- This shaft drives a chuck with a small dispensing cup, at up to 8,000 rpm and 50 mN m peak.
- Datum: underside of the lower bearing; up is positive.
- Two 608 bearings (8 × 22 × 7 mm), at 0 to 7 and 60 to 67. A loose 53 mm spacer tube parts their inner rings.
- Locknut M8 × 0.75, from 67 to 71, clamps the rings and spacer.
- Lip seal 8 × 14 × 4, from −12 to −8, in a 14 mm bore that runs up almost to the bearing.
- Chuck: thread M7 × 0.75, top at −25. The shaft's end, at −32.5, pushes its jaws shut.
- Coupling hub with a 5 mm D-bore, its flat 2 mm from the axis, from 74 to 79.
- Crash at the cup: 50 N sideways at −72.5, and 100 N upward.
- Adhesive below the seal. 150 a year.

One turned piece of 420 stainless carries everything from chuck to coupling, 111.5 mm long. This steel resists the adhesive and can be hardened where the seal lip runs. The lip rubs there at 3.4 m/s, so the 8 mm land from −13 to −7 must be hardened to at least 45 HRC and plunge-ground to Ra 0.2 to 0.8 µm: the fine spiral that turning leaves could pump adhesive past the lip.

An 11 mm collar, 3 mm thick, sits under the lower bearing. It takes the upward blow into the inner ring and is the stop against which the locknut clamps the stack. It clears the 14 mm bore by 1.5 mm a side.

The side crash gives 50 × 72.5 / 50.3 = 72 MPa in the 8 mm section at the bearing, and about 110 MPa at the root of the chuck's thread. Both are low for this steel.

The two bearing seats are ground to 8 mm, +0 to +0.007. Between them the shaft is 0.1 mm thinner, so the lower bearing slides freely from one seat to the other. A 6.9 mm relief lets the locknut's thread run out. The top end steps down to 5 mm, with a flat for the hub and a centre hole for grinding.

The part in build123d (millimetres):

```python
"""Main shaft. z = 0 is its chuck end, 32.5 below the underside of the lower bearing.
The constants that end in _Z are heights above the underside of the cup."""

from math import hypot, radians, tan
from build123d import *

EDGE = 0.3  # broken edge
LEAD = 0.5  # chamfer at the start of each thread
B608 = (8, 22, 7)  # bore, outside, width
HUB_L = 5
DRIVEN_SHAFT_D = 5
SHAFT_FLAT = 0.5
FLAT_L = 5.5
CHUCK_THREAD = 7
SHAFT_Z = 45.5
LOWER_Z = 78
UPPER_Z = 138
COUPLING_Z = 152
SHAFT_D, SEAT_D, BEARING_W = B608
COLLAR_D = 11
COLLAR_L = 3
NUT_Z, NUT_L = UPPER_Z + BEARING_W, 4


def contour(*corners):
    """A turned contour of (diameter, z) from the bottom up. A third number chamfers that corner."""
    points = []
    for k, (d, z, *size) in enumerate(corners):
        if not size:
            points.append((d, z))
            continue
        for other in (corners[k - 1], corners[k + 1]):
            share = size[0] / hypot((other[0] - d) / 2, other[1] - z)
            points.append((d + (other[0] - d) * share, z + (other[1] - z) * share))
    return points


def section(points):
    """The half section between a contour and the axis."""
    points = [(0, points[0][1])] * (points[0][0] > 0) + list(points) + [(0, points[-1][1])] * (points[-1][0] > 0)
    with BuildSketch(Plane.XZ) as sketch:
        Polygon(*[(d / 2, z) for d, z in points], align=None)
    return sketch.sketch


RELIEF_W = 1.5
SHAFT_L = COUPLING_Z + HUB_L - SHAFT_Z
SHAFT_NECK = 11.5
LOWER_SEAT, NUT_RELIEF, NUT_THREAD_END = LOWER_Z - SHAFT_Z, NUT_Z - SHAFT_Z - 1.2, NUT_Z + NUT_L + 1.5 - SHAFT_Z
NUT_RELIEF_D = SHAFT_D - 1.1
SHAFT_SKIN = contour((0, 0), (CHUCK_THREAD, 0, LEAD), (CHUCK_THREAD, SHAFT_NECK), (SHAFT_D, SHAFT_NECK + 1), (SHAFT_D, LOWER_SEAT - COLLAR_L), (COLLAR_D, LOWER_SEAT - COLLAR_L, EDGE),
                     (COLLAR_D, LOWER_SEAT, EDGE), (SHAFT_D, LOWER_SEAT), (SHAFT_D, NUT_RELIEF), (NUT_RELIEF_D, NUT_RELIEF), (NUT_RELIEF_D, NUT_RELIEF + RELIEF_W), (SHAFT_D, NUT_RELIEF + RELIEF_W),
                     (SHAFT_D, NUT_THREAD_END, LEAD), (DRIVEN_SHAFT_D, NUT_THREAD_END), (DRIVEN_SHAFT_D, SHAFT_L, EDGE), (0, SHAFT_L))
CENTRE_D = 2  # centre hole in the coupling end, 60 degrees
SHAFT_WAIST = (SHAFT_D - 0.1, LOWER_SEAT + BEARING_W + 3, UPPER_Z - SHAFT_Z - 3)  # the lower bearing slides freely between the two seats


def flat(d, z0, z1):
    """The flat on the +x side of a shaft that a hub's set screw bears on."""
    with BuildPart() as waste:
        with Locations((d / 2 - SHAFT_FLAT, 0, z0)):
            Box(d, d, z1 - z0, align=(Align.MIN, Align.CENTER, Align.MIN))
    return waste.part


def waist(d, z0, z1):
    """What the grinder takes off a shaft to leave it thinner between two heights."""
    with BuildPart() as waste:
        with BuildSketch(Plane.XY.offset(z0)):
            Circle(d)
            Circle(d / 2, mode=Mode.SUBTRACT)
        extrude(amount=z1 - z0)
    return waste.part


def centre_hole(d, z, way):
    return section([(d, z), (0, z + way * d / 2 / tan(radians(30)))][::way])


with BuildPart() as shaft:
    revolve(section(SHAFT_SKIN), Axis.Z)
    revolve(centre_hole(CENTRE_D, SHAFT_L, -1), Axis.Z, mode=Mode.SUBTRACT)
    add(flat(DRIVEN_SHAFT_D, SHAFT_L - FLAT_L, SHAFT_L), mode=Mode.SUBTRACT)
    add(waist(*SHAFT_WAIST), mode=Mode.SUBTRACT)

result = shaft.part
```
